The pawl locks a toothed bar in a crimper's ratchet and must reverse by itself, so that the bar can run in during the crimp and out afterwards. It sits on a 3 mm shaft with a flat 1.2 mm from the axis, between walls 2.8 mm apart. From that axis, the bar's toothed edge runs along y at x = -3.6, with 90° V gaps 0.7 mm deep at 1.4 mm pitch; a release notch beyond them is 5.65 mm away. A spring of 0.3 mm wire, anchored at (0.7, -18.2), should turn the pawl to face the bar, within about 6° of square. When the hand lets go in mid-crimp, the tooth pushes with about 440 N at 45°. Turning the shaft by hand must lift the pawl out. Production is 50,000 a year.

A small hard part with a flatted bore, a beak and a thinner tail suits metal injection moulding at 50,000 a year. The material is 42CrMo4, hardened to 50 HRC and blackened.

The beak reaches 5.25 mm from the axis. The bottom of a tooth gap is only 4.3 mm away, so a pull on the bar jams the beak 0.95 mm too long to swing through. In the release notch it has 0.4 mm to spare and can turn over. Its end is an arc about the shaft, so the tooth's thrust cannot turn it, and its 1.6 mm width sits in the V at 45°.

The hub has a radius of 2.6 mm, which leaves a wall of about 1 mm round the bore and 1 mm to the bar. At 2.4 mm thick it runs free between the walls. The tail stands at 98° to the beak, with a 1 mm hole for the spring 3.2 mm from the axis. It is 1.2 mm thick so that the hook fits round it.

The part in CadQuery (millimetres):

```python
"""Pawl."""

import math

import cadquery as cq

PLAY = 0.1
SHAFT_D = 3
SHAFT_FLAT = 1.2
PAWL_T = 2.4
PAWL_HUB = 2.6
PAWL_REACH = 5.25
PAWL_W = 1.6
TAIL_L = 3.2
TAIL_SKEW = 8


# The beak points to -x when the spring, hooked in the thin tail, centres it. Its end is an arc about the shaft, so a tooth's thrust can't turn it
beak_x = -math.sqrt(PAWL_REACH**2 - (PAWL_W / 2) ** 2)
beak = (
    cq.Workplane("XY", origin=(0, 0, -PAWL_T / 2))
    .moveTo(0, -PAWL_W / 2)
    .lineTo(beak_x, -PAWL_W / 2)
    .threePointArc((-PAWL_REACH, 0), (beak_x, PAWL_W / 2))
    .lineTo(0, PAWL_W / 2)
    .close()
    .extrude(PAWL_T)
)
body = (
    cq.Workplane("XY", origin=(0, 0, -PAWL_T / 2))
    .circle(PAWL_HUB)
    .extrude(PAWL_T)
    .union(beak)
    .edges("|Z")
    .edges(cq.selectors.BoxSelector((-PAWL_HUB, -PAWL_W, -PAWL_T), (0, PAWL_W, PAWL_T)))
    .fillet(0.6)
)

tail = (
    cq.Workplane("XY")
    .transformed(rotate=(0, 0, TAIL_SKEW), offset=(0, 0, -0.6))
    .center(0, -TAIL_L / 2)
    .slot2D(TAIL_L + 2.2, 2.2, 90)
    .moveTo(0, -TAIL_L / 2)
    .circle(0.5)
    .extrude(1.2)
)

shaft_r = (SHAFT_D + PLAY) / 2
flat_y = -SHAFT_FLAT - PLAY / 2
flat_x = math.sqrt(shaft_r**2 - flat_y**2)
shaft = (
    cq.Workplane("XY", origin=(0, 0, -PAWL_T))
    .moveTo(-flat_x, flat_y)
    .threePointArc((0, shaft_r), (flat_x, flat_y))
    .close()
    .extrude(2 * PAWL_T)
)

result = body.union(tail).cut(shaft)
```
